This link joins a handling robot's shoulder to its elbow, 1,280 mm apart. Datum: shoulder axis on the mid-plane; z to the elbow, y left, x forward.

- Shoulder left: gearbox face at y 210, spigot 160, eighteen M16 on 205. Peak torque 17.5 kN·m.
- Shoulder right: seat for a crank's bearing, 140 × 40, outer face at y −143; it must float axially.
- The frame's cheeks stand at y ±220. Beside the foot the crank turns from y −150 outward, and the balancer's lower pin reaches in from the left cheek to y 154, 308 mm from the shoulder axis.
- The arm swings from 42° behind upright to 85° ahead of it. When it is upright, a 12 mm setting pin enters through the left cheek at x −182, z −146.
- Elbow: two taper bearings, 110 outside, inner faces at y ±145; the next arm's hub between them is 236 wide.
- About 105 kN along the arm; a balancer pulls up to 23 kN at y 300.
- End stops: two polyurethane blocks (74 × 55 × 60) at 213 radius, which half a degree past either end of the swing meet a lug on the left cheek (from y 152 outward, 45 to 75° below the horizontal, ahead of the axis); four on the back at y ±68, z 471 and 809. About 2 kJ each.
- A 22 mm cable bundle passes from shoulder to elbow, protected.
- 300 a year, washed down.

The balancer pulls 300 mm off the mid-plane, so the arm is bent sideways and twisted as well as pressed. A closed box resists all of that, and it hides the cables. I cast it in ductile iron, in sand, round one long core, with 17 mm walls.

The foot is a drum of 172 mm radius. Its left face takes the gearbox, and a hub inside the right wall holds the crank's bearing. That seat is bored 0.07 mm over size and 2 mm too deep, so the outer ring can slide and the two gearboxes don't fight over the crank's position.

At the top the box widens into a fork with ears from 125 to 185 mm off the middle. That leaves 7 mm beside the next arm's hub.

The two shoulder blocks sit on cast heels. These overhang the drum and the box with a gap of 13 mm or more, which the mould can't draw, so a small core of its own goes under each. Behind the four blocks on the back the wall is 24 mm thick, and a cross rib leads the blow into the side walls.

Inside, two 14 mm webs carry the cable clips, and mouths at the foot let the bundle in.

CAD program (FreeCAD, mm):

```python
"""Lower arm."""

import math
import FreeCAD as App
import Part
from FreeCAD import Vector

RANGE_2 = (-42, 85)
LOWER_ARM = 1280
CRANK = 500
DRAFT, STOCK, LEAD_IN = 1.5, 3, 0.8
RING_PRESS = 0.04
PITCH = {3: 0.5, 4: 0.7, 5: 0.8, 6: 1, 8: 1.25, 10: 1.5, 12: 1.75, 16: 2, 20: 2.5, 24: 3}
DRIVE_Y, DRIVE_SPIGOT, DRIVE_CIRCLE = 210, 160, 205
LOWER_ROWS = [(0, -80, 164, 134, 48), (290, -52, 172, 133, 52), (580, -36, 164, 134, 54),
              (850, -40, 140, 142, 50), (1080, -58, 106, 168, 40), (LOWER_ARM, -72, 72, 178, 26)]
ARM_WALL, FOOT_R, FOOT_HALF = 17, 172, 139
EAR_R, EAR_IN, EAR_OUT = 85, 125, 185
LOWER_CLIPS = [(85, 360), (75, 900)]
WEB_T = 14  # the webs that carry the cable clips
TAIL_R = 66
FORK_R = 72
DAMPER_R, DAMPER_L, DAMPER_W, DAMPER_H, HEEL_IN = 213, 74, 55, 60, 152  # squeezed to half its height, a damper takes about 2 kJ
HEEL_OUT, DAMPER_Y, DAMPER_POINTS = HEEL_IN + DAMPER_W, HEEL_IN + DAMPER_W / 2, [(-18, 0), (18, 0)]
STOP_LUG, OVERTRAVEL = (-75, -45), 0.5  # degrees up from x
ELBOW_RANGE, ELBOW_DAMPER_Y = (-70, 70), 68  # past either end, the fork of the upper arm or of the crank meets two dampers on the lower arm's back
CRANK_BEARING = (80, 140, 40)
ELBOW_BEARING = (70, 110, 25)
CRANK_FLOAT = 2  # the crank bearing's outer ring slides in its seat, as the two gearboxes locate arm and crank


def plane(origin, x_dir, z_dir):
    x_dir, z_dir = Vector(*x_dir), Vector(*z_dir)
    return App.Placement(Vector(*origin), App.Rotation(x_dir, z_dir.cross(x_dir), z_dir, "ZXY"))


def up(z, x=0, y=0):
    return plane((x, y, z), (1, 0, 0), (0, 0, 1))


def down(z, x=0, y=0):
    return plane((x, y, z), (1, 0, 0), (0, 0, -1))


def left(y, x=0, z=0):
    return plane((x, y, z), (1, 0, 0), (0, 1, 0))


def right(y, x=0, z=0):
    return plane((x, y, z), (1, 0, 0), (0, -1, 0))


def front(x, y=0, z=0):
    return plane((x, y, z), (0, 1, 0), (1, 0, 0))


def rear(x, y=0, z=0):
    return plane((x, y, z), (0, -1, 0), (-1, 0, 0))


def sides(y, x=0, z=0):
    return [left(y, x, z), right(-y, x, z)]


def shift(x, y, z):
    return App.Placement(Vector(x, y, z), App.Rotation())


def lifted(face, height):
    """The plane moved along its normal."""
    return face * shift(0, 0, height)


def polar(r, angle):
    return r * math.cos(math.radians(angle)), r * math.sin(math.radians(angle))


def circle(d, count, start=0):
    return [polar(d / 2, start + 360 * k / count) for k in range(count)]


def on(planes, points):
    """A plane at each of the points of each face."""
    return [p * shift(x, y, 0) for p in planes for x, y in points]


def joined(arcs):
    """The wire through arcs (start, middle or None, end) that straight lines join."""
    edges = []
    for (a, middle, b), (c, _, _) in zip(arcs, arcs[1:] + arcs[:1]):
        if middle is not None:
            edges.append(Part.Arc(a, middle, b).toShape())
        if (c - b).Length > 1e-6:
            edges.append(Part.LineSegment(b, c).toShape())
    return Part.Wire(edges)


def outline(*corners, r=0):
    """The arcs of a flat outline through corners (x, y) or (x, y, radius)."""
    points, arcs = [Vector(c[0], c[1], 0) for c in corners], []
    for k, p in enumerate(points):
        radius = corners[k][2] if len(corners[k]) > 2 else r
        a, b = (points[k - 1] - p).normalize(), (points[(k + 1) % len(points)] - p).normalize()
        half = math.acos(a.dot(b)) / 2
        leg, rise = radius / math.tan(half), radius / math.sin(half) - radius
        arcs.append((p + a * leg, p + (a + b).normalize() * rise if radius else None, p + b * leg))
    return arcs


def oblong(x0, x1, y0, y1, r=0):
    return outline((x0, y0), (x1, y0), (x1, y1), (x0, y1), r=r)


def window(w, h, r, more=0):
    return oblong(-w / 2 - more, w / 2 + more, -h / 2 - more, h / 2 + more, r + more)


def belt(*circles):
    """The arcs of the outline drawn anticlockwise round circles (x, y, radius)."""
    leave = [math.degrees(math.atan2(b[1] - a[1], b[0] - a[0]) - math.acos((a[2] - b[2]) / math.dist(a[:2], b[:2])))
             for a, b in zip(circles, circles[1:] + circles[:1])]
    arcs = []
    for k, (x, y, r) in enumerate(circles):
        sweep = (leave[k] - leave[k - 1]) % 360
        arcs.append(tuple(Vector(x, y, 0) + Vector(*polar(r, leave[k - 1] + sweep * f), 0) for f in (0, 0.5, 1)))
    return arcs


def shrunk(arcs, inset, height):
    """A convex outline with rounded corners, drawn in by inset and lifted to height."""
    out = []
    for arc in arcs:
        curve = Part.Circle(*arc)
        centre, ratio = curve.Center, 1 - inset / curve.Radius
        out.append(tuple(centre + (p - centre) * ratio + Vector(0, 0, height) for p in arc))
    return out


def boss(face, shape, height, edge=0, draft=DRAFT):
    """A drafted extrusion of an outline, or of a circle of that radius, with a rounded top edge."""
    inset = height * math.tan(math.radians(draft))
    if isinstance(shape, list):
        if draft:
            part = Part.makeLoft([joined(shape), joined(shrunk(shape, inset, height))], True, True)
        else:
            part = Part.Face(joined(shape)).extrude(Vector(0, 0, height))
    elif draft:
        part = Part.makeCone(shape, shape - inset, height)
    else:
        part = Part.makeCylinder(shape, height)
    if edge:
        part = part.makeFillet(edge, [e for e in part.Edges if e.CenterOfMass.z > height - 1e-3])
    return part.transformed(face.toMatrix())


def slab(shape, y0, y1, edge=0):
    """A side view (x, z) drawn out from y0 to y1."""
    if y1 > y0:
        flipped = [tuple(Vector(p.x, -p.y, 0) for p in arc) for arc in shape]
        return boss(left(y0), flipped, y1 - y0, edge)
    return boss(right(y0), shape, y0 - y1, edge)


def twin(shape, half, edge=0):
    """A side view drawn out both ways from the parting."""
    return slab(shape, 0, half, edge).fuse(slab(shape, 0, -half, edge))


def drum(r, half, edge, z=0):
    """A circle drawn out both ways from the parting."""
    return boss(left(0, 0, z), r, half, edge).fuse(boss(right(0, 0, z), r, half, edge))


def box_section(low, high, half, r, wall=0):
    """A rounded box section, crowned toward the parting at y = 0."""
    low, high, half, r = low + wall, high - wall, half - wall, max(r - wall, 8)
    lean = half * math.tan(math.radians(DRAFT + 0.5))
    return outline((low, 0), (low + lean, -half, r), (high - lean, -half, r), (high, 0), (high - lean, half, r), (low + lean, half, r))


def evenly(rows, count):
    """Rows at even steps of their first number, on curves through the given ones that never overshoot them."""
    rates = [[(v - u) / (b[0] - a[0]) for u, v in zip(a, b)] for a, b in zip(rows, rows[1:])]
    slopes = [rates[0], *([2 * p * q / (p + q) if p * q > 0 else 0 for p, q in zip(a, b)] for a, b in zip(rates, rates[1:])), rates[-1]]
    out = []
    for s in (rows[0][0] + (rows[-1][0] - rows[0][0]) * i / (count - 1) for i in range(count)):
        k = max(n for n in range(len(rows) - 1) if rows[n][0] <= s)
        h = rows[k + 1][0] - rows[k][0]
        t = (s - rows[k][0]) / h
        out.append([(1 - t) ** 2 * ((1 + 2 * t) * a + t * h * p) + t * t * ((3 - 2 * t) * b + (t - 1) * h * q)
                    for a, b, p, q in zip(rows[k], rows[k + 1], slopes[k], slopes[k + 1])])
    return out


def rooted(part, shape, r):
    """Adds a shape to the casting, with a fillet where the two meet."""
    old = Part.makeCompound(part.Edges + shape.Edges)
    part = part.fuse(shape).removeSplitter()
    seam = []
    for e in part.Edges:
        middle = Part.Vertex(e.valueAt((e.FirstParameter + e.LastParameter) / 2))
        if middle.distToShape(old)[0] > 1e-3:
            seam.append(e)
    return part.makeFillet(r, seam)


def spun(points):
    """A solid of revolution about z through (radius, z) corners."""
    face = Part.Face(joined(outline(*points)))
    face.rotate(Vector(0, 0, 0), Vector(1, 0, 0), 90)
    return face.revolve(Vector(0, 0, 0), Vector(0, 0, 1), 360)


def placed(shape, planes):
    return [shape.transformed(p.toMatrix()) for p in planes]


def holes(at, d, depth, through=True, pitch=0, reamed=False):
    """Drilled, tapped or reamed holes that enter at each plane."""
    if through:
        return placed(Part.makeCylinder(d / 2, depth + 1, Vector(0, 0, -depth - 1)), at)
    r, core = d / 2, round(d - pitch - 0.3 * reamed + 0.01, 1) / 2
    drilled = depth + (3 * pitch or 0.5 * reamed)
    return placed(spun([(0, 0), (r, 0), (r, -depth), (core, -depth), (core, -drilled),
                        (0, -drilled - core / math.tan(math.radians(59)))]), at)


def tapped(at, size, depth, through=False):
    return holes(at, size, depth, through, PITCH[size])


def seat(at, size, depth=0, top=0, fit=False):
    """A milled face or bore of a diameter, cut from top above each plane to depth under it."""
    r = size / 2
    if fit:
        return placed(spun([(0, -depth), (r, -depth), (r, -LEAD_IN), (r + LEAD_IN, 0), (0, 0)]), at)
    return placed(Part.makeCylinder(r, depth + top, Vector(0, 0, -depth)), at)


def faced(at, size):
    return seat(at, size, top=STOCK + 0.5)


def heel_swings(limits):
    return [App.Placement(Vector(0, 0, 0), App.Rotation(Vector(0, 1, 0), -(lug + limit + way * OVERTRAVEL)))
            for way, lug, limit in zip((-1, 1), STOP_LUG, limits)]


def zero_spot(limits):
    """When the arm is upright, a setting pin passes here through the frame's left cheek into the rear heel."""
    spot = heel_swings(limits)[0].multVec(Vector(DAMPER_R, 0, -DAMPER_H - 34))
    return round(spot.x), round(spot.z)


ZERO_PIN = 12


def heels(limits):
    """For each end of a range, the heel and the face of it that carries the damper."""
    found, tip = [], DAMPER_R + DAMPER_L / 2
    for way, swing in zip((-1, 1), heel_swings(limits)):
        shape = outline(*[(x, way * (DAMPER_H + z)) for x, z in ((100, 0), (tip + 2, 0), (tip - 24, 60), (20, 80))[::way]], r=5)
        tilt = App.Placement(Vector(DAMPER_R, HEEL_IN, way * DAMPER_H), App.Rotation(Vector(1, 0, 0), way * DRAFT))
        face = tilt * (up if way < 0 else down)(0, 0, DAMPER_Y - HEEL_IN)
        found.append((slab(shape, HEEL_IN, HEEL_OUT).transformed(swing.toMatrix()), swing * face))
    return found


ARM_HEELS, ARM_DAMPER_FACES = map(list, zip(*heels(RANGE_2)))
FORK_BEHIND, FORK_ALONG = polar(CRANK, ELBOW_RANGE[1] + OVERTRAVEL)
ELBOW_PADS = [rear(round(DAMPER_H + r - FORK_BEHIND), 0, round(z)) for r, z in ((FORK_R, FORK_ALONG), (TAIL_R, LOWER_ARM - FORK_ALONG))]
ELBOW_PAD = (2 * ELBOW_DAMPER_Y + DAMPER_W + 6, DAMPER_L + 6, 4)
ELBOW_DAMPER_FACES = [plane(p.Base, (0, 0, 1), (-1, 0, 0)) for p in on(ELBOW_PADS, [(-ELBOW_DAMPER_Y, 0), (ELBOW_DAMPER_Y, 0)])]
DRIVE_POINTS = circle(DRIVE_CIRCLE, 18)
ELBOW_FACES = sides(EAR_OUT, 0, LOWER_ARM)
ELBOW_SEAT = 145
LOWER_CLIP_FACES = [right(-WEB_T / 2, *at) for at in LOWER_CLIPS]
JOURNAL_FACE = right(-FOOT_HALF - 4)
# fixture holes
LOWER_JIG = holes([p for at in ((10, 250), (105, 250), (0, 990), (62, 990)) for p in sides(170, *at)], 8, 70)
LOWER_CUTS = [
    # gearbox face and pilot
    *faced([left(DRIVE_Y)], 304),
    *seat([left(DRIVE_Y)], DRIVE_SPIGOT, 8, fit=True),
    # crank bearing face and seat
    *faced([JOURNAL_FACE], 196),
    *seat([JOURNAL_FACE], CRANK_BEARING[1] + 0.07, CRANK_BEARING[2] + CRANK_FLOAT, fit=True),  # F7
    # elbow faces, bearing seats and seal seats
    *faced(ELBOW_FACES, 156),
    *seat(ELBOW_FACES, ELBOW_BEARING[1] - RING_PRESS, EAR_OUT - ELBOW_SEAT, fit=True),
    *seat(sides(ELBOW_SEAT, 0, LOWER_ARM), 100, ELBOW_SEAT - EAR_IN + 1, fit=True),
    # gearbox screws
    *tapped(on([left(DRIVE_Y)], DRIVE_POINTS), 16, 28),
    # damper screws
    *tapped(on(ARM_DAMPER_FACES + ELBOW_DAMPER_FACES, DAMPER_POINTS), 8, 14),
    # zero pin hole
    *holes([left(HEEL_OUT, *zero_spot(RANGE_2))], ZERO_PIN, 20, False, reamed=True),
    # clip access and clip screws
    *holes([right(-170, *at) for at in LOWER_CLIPS], 24, 70),
    *tapped(LOWER_CLIP_FACES, 8, WEB_T, True)]


def lower_loft(wall=0):
    sections = [joined(box_section(low, high, min(half, 150) if wall else half, r, wall)).translated(Vector(0, 0, z))
                for z, low, high, half, r in evenly(LOWER_ROWS, 8)]
    return Part.makeLoft(sections, True, False, False, 8)


def lower_arm_body():
    part = rooted(lower_loft(), drum(FOOT_R, FOOT_HALF, 14), 12)
    part = part.fuse(drum(EAR_R, EAR_OUT - 3, 5, LOWER_ARM)).removeSplitter()
    part = rooted(part, boss(left(FOOT_HALF - 10), 150, DRIVE_Y + STOCK - FOOT_HALF + 10), 6)
    part = part.fuse(boss(lifted(JOURNAL_FACE, -10), 95, 10 + STOCK)).removeSplitter()
    for face in ELBOW_FACES:
        part = part.fuse(boss(lifted(face, -10), 73, 10 + STOCK)).removeSplitter()
    part = part.fuse(ARM_HEELS).removeSplitter()
    part = part.fuse([boss(lifted(pad, -16), window(*ELBOW_PAD), 16, draft=0) for pad in ELBOW_PADS]).removeSplitter()
    part = part.cut([boss(pad, window(*ELBOW_PAD, 3), 12, draft=-30) for pad in ELBOW_PADS])
    return part.removeSplitter()


def lower_arm_rooms():
    room = lower_loft(ARM_WALL)
    room = room.cut(boss(up(LOWER_ARM - 150), oblong(-200, 200, -200, 200), 200, draft=0))
    room = room.fuse(boss(front(-120), oblong(-EAR_IN, EAR_IN, LOWER_ARM - 190, LOWER_ARM + 170, 45), 270, draft=0)).removeSplitter()  # the fork's gap
    room = room.fuse(boss(right(EAR_OUT + 25, 0, LOWER_ARM), 46, 2 * EAR_OUT + 50, draft=0)).removeSplitter()
    room = room.fuse(twin(belt((18, LOWER_ARM - 185, 42), (10, LOWER_ARM - 118, 32)), EAR_IN + 24, 10)).removeSplitter()
    room = room.cut(boss(lifted(JOURNAL_FACE, -47), 97, 47))  # hub of the crank's bearing
    bore = spun([(0, -168), (62, -168), (62, -96), (90, -96, 6), (94, -120, 8), (153, -120, 10), (153, 120, 10), (122, 120), (122, DRIVE_Y - 46, 8), (76, DRIVE_Y - 46),
                 (76, DRIVE_Y + 25), (0, DRIVE_Y + 25)])
    room = room.fuse(bore.transformed(left(0).toMatrix())).removeSplitter()
    for pad in ELBOW_PADS:  # a thicker wall and a cross rib take the dampers' blow into the side walls
        room = room.cut([boss(lifted(pad, -deep), window(400, high, 1), deep, draft=0) for deep, high in ((24, DAMPER_L), (60, ARM_WALL))])
    room = room.fuse(boss(front(-195), oblong(-82, 82, -230, 70, 45), 390, draft=0)).removeSplitter()  # cable mouth
    room = room.fuse(boss(front(-195), oblong(-66, 66, -100, 250, 45), 190, draft=0)).removeSplitter()
    for x, z in LOWER_CLIPS:
        room = room.cut(twin(belt((x, z, 18), (x + 90, z, 40)), WEB_T / 2))
    return room.removeSplitter()


body = lower_arm_body()
rooms = lower_arm_rooms()
cuts = [*LOWER_JIG, *LOWER_CUTS]

result = body.cut(rooms).removeSplitter().cut(cuts).removeSplitter()
Part.show(result)
```
